- Closes the front of a robot's base below its scanning lidar, and forms the lower lip of the slot through which the lidar looks.
- Datum: robot's middle and the floor; front is -y, mm.
- Below: a bumper, top at z 65, with its nose there at y -241.5, sides at x ±211 and corners of R68. The skirt continues this outline.
- Inside: a chassis plate, z 65 to 71, x ±202, front at about y -234.
- Lidar: 56 x 56 body centred at (0, -174), up to z 130, then a turret 52 across; window from z 140 to 154. Nothing may stand above z 138 in front of it.
- Four hexagon pillars, screwed to the plate from below, end at z 126, each with an M4 stud 6 long, at (±58, -216) and (±156, -209).
- Side panels overlap the skirt's ends from y -160 at z 65 and from about y -190 at z 138.
- Shoes, chair legs and wet cloths touch it. It comes off for service.
- Yearly need: 3,000.

A visible shell with a closed top and round corners suits injection-moulded ABS. The wall is 3 mm. The sides lean in by 1° toward the top, so the core draws out downward.

It starts at z 65.5, leaving a 0.5 mm seam over the bumper, and its top is at z 138, the highest the lidar allows. The upper front edge is rounded to 6 mm.

A 60 mm wide slot in the top clears the lidar's turret by 4 mm at each side and in front. It is open to the rear, so the skirt can slide on from the front past the lidar.

Four bosses hang from the top to z 126. Each takes an M4 heat-set insert, 6 mm long, for the pillar's stud; brass threads hold a stud better than threads cut in ABS.

The ends run back to about y -116, more than 40 mm behind the panels' edges, so no gap shows.

CAD program (CadQuery, mm):

```python
"""Skirt."""

from math import radians, tan
import cadquery as cq

SIDES = (1, -1)  # left, right
WALL = 3  # large mouldings
DRAFT = 1
SEAM = 0.5
INSERT_D, INSERT_L, INSERT_BOSS_D = 5, 6, 10  # M4 heat-set inserts
PLATE_Z, PLATE_T = 65, 6  # chassis plate: underside and thickness
PLATE_TOP = PLATE_Z + PLATE_T
SLOT_Z0 = 138
SKIRT_PLAN = [(0, -244, 1000), (211, -229, 68), (211, -60, 0)]
SKIRT_BACK = -116  # behind the white panels
POCKET_Y = -174
SKIRT_SCREWS = [(s * x, y) for x, y in ((58, -216), (156, -209)) for s in SIDES]
SKIRT_SPACER = 55
LIDAR_Y = POCKET_Y
LIDAR_W = 56


def slope(angle):
    return tan(radians(angle))


def rounded(corners, z, inset=0):
    """A wire at z from anticlockwise convex corners (x, y, radius), its edges moved in by inset."""
    points, ends = [cq.Vector(x, y, z) for x, y, _ in corners], []
    for k, corner in enumerate(corners):
        u = (points[k] - points[k - 1]).normalized()
        v = (points[(k + 1) % len(points)] - points[k]).normalized()
        tip = points[k] + cq.Vector(0, 0, 1).cross(u + v) * (inset / (1 + u.dot(v)))
        radius = corner[2] - inset if corner[2] else 0
        reach = radius * tan(u.getAngle(v) / 2)
        ends.append((tip - u * reach, u, tip + v * reach))
    edges = []
    for k, (start, way, end) in enumerate(ends):
        edges.append(cq.Edge.makeLine(ends[k - 1][2], start))
        if (end - start).Length > 1e-6:
            edges.append(cq.Edge.makeTangentArc(start, way, end))
    return cq.Wire.assembleEdges(edges)


def whole(half):
    """The corners of a symmetric outline, from its +x half."""
    return [*half, *((-c[0], *c[1:]) for c in half[::-1] if c[0])]


def ahead_of(y, z, angle=DRAFT):
    """All in front of a cut that passes through (y, z) and leans forward."""
    return (
        cq.Workplane("YZ")
        .polyline([(-500, z - 50), (y + 50 * slope(angle), z - 50), (y - 320 * slope(angle), z + 320), (-500, z + 320)])
        .close()
        .extrude(300, both=True)
    )


def skirt_body(inset=0):
    z0, z1 = PLATE_Z + SEAM, SLOT_Z0 - inset
    past = 1 if inset else 0
    levels = ((z0 - past, inset - past * slope(DRAFT)), (z1, inset + (z1 - z0) * slope(DRAFT)))
    body = cq.Solid.makeLoft([rounded(whole(SKIRT_PLAN), z, i) for z, i in levels], True)
    return cq.Workplane(obj=body).faces(">Z").edges("not >Y").fillet(6 - inset)


def skirt_extent():
    return ahead_of(SKIRT_BACK, PLATE_Z)


def screws(diameter, z0, z1, taper=0):
    """Round bodies on the skirt's screws, with their diameter at z0."""
    return (
        cq.Workplane("XY", origin=(0, 0, z0))
        .pushPoints(SKIRT_SCREWS)
        .circle(diameter / 2)
        .extrude(z1 - z0, taper=taper)
    )


foot = PLATE_TOP + SKIRT_SPACER
lidar_slot = (
    cq.Workplane("XY", origin=(0, LIDAR_Y - LIDAR_W / 2 + 98, SLOT_Z0 - WALL - 1))
    .box(LIDAR_W + 4, 200, WALL + 2, centered=(True, True, False))
    .edges("|Z")
    .fillet(LIDAR_W / 2)
)

skirt = (
    skirt_body()
    .cut(skirt_body(WALL))
    .intersect(skirt_extent())
    .cut(lidar_slot)
    .union(screws(INSERT_BOSS_D, foot, SLOT_Z0 - WALL + 1, -DRAFT))
    .cut(screws(INSERT_D, foot, foot + INSERT_L))
    .cut(screws(INSERT_D, foot + INSERT_L, SLOT_Z0 - WALL, DRAFT))
)

result = skirt
```
